Each track of a pump robot runs under a fender, whose long edges need side pieces that close off the gap and stiffen the sheet.

- The fender's top is 3 mm stainless sheet: flat for 1,700 mm, then curved down at both ends on a 266 mm outer radius through 50°.
- The track's tread reaches up to 58 mm below the fender's top. Cover at least 30 mm of its height.
- A side cover begins 125 mm below the fender's top; leave a gap above it so that mud can fall out.
- Fender supports stand up to 850 mm apart. A person of 100 kg may stand at the edge between them.
- Permanent wet use. Edges within reach must not have sharp corners.
- Quantity: 160 a year.

The side piece follows the fender's profile exactly, so it can be a flat blank with no forming: 3 mm 304, laser-cut, in the same metal and thickness as the sheet it is welded to.

It is 99 mm deep. That hides 41 mm of the tread and leaves 26 mm above the side cover. At this depth the lower edge is 2,114 mm long and runs just past the ends of the curved top, so the weld has an edge along its full length.

Depth also gives stiffness. With 1 kN midway along an 850 mm span, one skirt alone sees 212,500 Nmm / (3 × 99² / 6) = 43 MPa. The two lower corners are rounded by 1.5 mm. That alone would miss the brief, as a laser leaves the rim square on both faces and sharp enough to cut a hand along its whole length. So both edges of the rim are broken by 0.5 mm all round before welding.

The part in build123d (millimetres):

```python
"""Skirt."""

from functools import cache
from build123d import *

SKIN = 3
FENDER_TOP = 502
FENDER_LOW = 403
FENDER_FLAT = 850
FENDER_R = 266


def fender_side(inset):
    """The fender seen from the side, inset under its top face, which is at height 0."""
    with BuildSketch() as side:
        with Locations((0, -FENDER_R)):
            SlotCenterToCenter(2 * FENDER_FLAT, 2 * (FENDER_R - inset))
    return side.sketch


@cache
def make_skirt():
    with BuildPart() as part:
        with BuildSketch() as side:
            add(fender_side(0))
            Rectangle(3 * FENDER_FLAT, 2 * (FENDER_TOP - FENDER_LOW), mode=Mode.INTERSECT)
            fillet(side.vertices().group_by(Axis.Y)[0], 1.5)
        extrude(amount=SKIN)
        rim = part.edges().group_by(Axis.Z)
        chamfer(rim[0] + rim[-1], 0.5)  # a laser leaves these edges sharp, and hands reach them
    return part.part


result = make_skirt()
```
